We need the floor of a welded arm that carries a forklift's swivelling forks. It ties the pivot to the arm and holds the motor that swings the forks.

Distances run from the arm's rear shaft toward the pivot. The pivot's axis is at 622, and its boss is a round of 159.9 mm that is welded in. The arm's two side plates have inner faces 160 apart. A sloping belly plate meets the floor's rear edge at 334, and an upright web lands on top of it at 400 to 415.

The swing motor stands on the floor at 486. It has a 49.8 mm pilot and four M8 x 30 screws through a 12 mm flange, 70 apart lengthwise and 132 across. Its pinion works below.

Loads: up to 7.5 kN m of roll from a load pointing sideways, and 14 kN at the pinion's teeth. One per truck, 120 a year.

Since it is welded on every side and loaded in twist, the floor is S355 plate, cut to outline, drilled, tapped and bored. It is 20 mm thick: the motor's M8 x 30 screws reach 18 mm past their flange, and all of that is in thread.

It fills the 160 mm between the sides and starts at 334, where the belly is welded on. Toward the pivot it ends at 572, but a bore of 160 mm about the pivot's axis is cut into that end. The floor so wraps about 100° of the boss, which gives some 140 mm of weld along the joint instead of a short straight one.

At 486 a bore of 49.8 H7 centres the motor's pilot and takes the 14 kN from the pinion's teeth directly, so that the screws are left with the motor's torque and the tilt from the overhung pinion. A plain 50 mm bore would leave the 49.8 mm pilot 0.2 mm of play, so the screws' grip would take the push first, and the flange could shift before the pilot bears. The bore is cut to 47 mm in the plate, and finished from below once the arm is welded, since the welds all round would pull so close a fit out of round and out of place. The program draws it finished. The pinion's shaft passes down through the same bore.

The part in build123d (millimetres):

```python
"""Arm floor."""

from math import radians, sin, tan
from build123d import *

SIDES = (-1, 1)
MODULE = 4
PINION_TEETH = 18
SWING_TEETH = 50
PINION_R = MODULE * PINION_TEETH / 2
FRAME_X = 1880
BEAM = (100, 50)
RACK = 40
RACK_MODULE = 6
TRAVERSE_PINION_R = RACK_MODULE * PINION_TEETH / 2
RACK_LINE = FRAME_X + BEAM[0] / 2 + RACK - RACK_MODULE
SHAFT_X, PIVOT_X = RACK_LINE + TRAVERSE_PINION_R, 2640
REACH = PIVOT_X - SHAFT_X
ARM_HALF = 92
ARM_T = 12
FLOOR_T = 20
FLOOR_X = 334
SWING_SCREWS = (70, 132)
SWING_PILOT = 49.8  # H7, drawn finished: cut to 47 in the plate, and bored out once the arm is welded
SWING_X = REACH - MODULE * SWING_TEETH / 2 - PINION_R


def outline(*corners):
    """A face through corners (x, y); a third number rounds that corner."""
    if sum(a[0] * b[1] - a[1] * b[0] for a, b in zip(corners, corners[1:] + corners[:1])) < 0:
        corners = corners[::-1]
    points, runs = [Vector(c[0], c[1]) for c in corners], []
    for k, (corner, p) in enumerate(zip(corners, points)):
        a, b = (points[k - 1] - p).normalized(), (points[(k + 1) % len(points)] - p).normalized()
        r, half = corner[2] if len(corner) > 2 else 0, radians(a.get_angle(b)) / 2
        runs.append((p + a * (r / tan(half)), p + (a + b).normalized() * (r / sin(half) - r), p + b * (r / tan(half))) if r else (p,))
    edges = []
    for run, following in zip(runs, runs[1:] + runs[:1]):
        edges += [Edge.make_three_point_arc(*run)] if len(run) > 1 else []
        edges += [Edge.make_line(run[-1], following[0])] if (following[0] - run[-1]).length > 1e-6 else []
    return Face(Wire(edges))


def span(xs, ys, r=0):
    """A rectangle from its ranges in x and y."""
    return outline((xs[0], ys[0], r), (xs[1], ys[0], r), (xs[1], ys[1], r), (xs[0], ys[1], r))


def grid(pitch_x, pitch_y, x=0, y=0):
    """Four points about (x, y)."""
    return [(x + i * pitch_x / 2, y + j * pitch_y / 2) for i in SIDES for j in SIDES]


def holes(d, points):
    """Round holes in the open sketch."""
    with Locations(*points):
        Circle(d / 2, mode=Mode.SUBTRACT)


ARM_IN = ARM_HALF - ARM_T

with BuildPart() as part:
    with BuildSketch():
        add(span((FLOOR_X, REACH - 50), (-ARM_IN, ARM_IN)))
        holes(2 * ARM_IN, [(REACH, 0)])
        holes(SWING_PILOT, [(SWING_X, 0)])
        holes(8, grid(*SWING_SCREWS, SWING_X))
    extrude(amount=FLOOR_T)

result = part.part
```
